Inside a steel ring, soft pads keep it centred in its gripper. This plate backs one pad. It is welded between two side plates whose inner faces are 51.5 mm apart.

The pad is 44 × 46 mm and 8 mm thick, with the 46 mm across the gap. Two M5 × 10 screws hold it, 24 mm apart across the gap on the pad's centre line. Their heads sit in pockets, with 4 mm of pad left beneath them. The ring is 50 mm deep, and the plate should not stick out past it. When an upright ring settles, one pad can take 2.6 kN. Pads wear and are changed from the front, with no access behind. Yearly need: 180.

Since nobody can reach behind, the plate itself must hold the threads. The screws pass 4 mm of pad and go 6 mm on, so 8 mm of steel gives them full engagement and hides their tips.

That thickness is also ample for the load. With 2.6 kN spread over the 51.5 mm span, bending is about 17 Nm. At mid-span, between the screw holes, the 48 mm wide section sees about 33 MPa.

At 48 mm the plate backs the whole pad and stays 1 mm inside each face of the ring. Across the gap it fills the full 51.5 mm, so it also spaces the side plates while they are welded.

It is a plain S355 rectangle, laser-cut, then drilled and tapped M5 in a jig. It is painted with its side plates, and the threads are kept clear.

CAD program (CadQuery, mm):

```python
"""Anvil pad plate."""

import cadquery as cq

RING_W = 50
FORK_PLAY = 1.5
THICK_T = 8
TUBE = 50
PAD_SCREWS = 24

PAD_HOLES = [(0, -PAD_SCREWS / 2), (0, PAD_SCREWS / 2)]
width = TUBE + FORK_PLAY

result = (
    cq.Workplane("XY")
    .rect(RING_W - 2, width)
    .extrude(THICK_T)
    .faces(">Z")
    .workplane(origin=(0, 0, THICK_T))
    .pushPoints(PAD_HOLES)
    .hole(5)
)
```
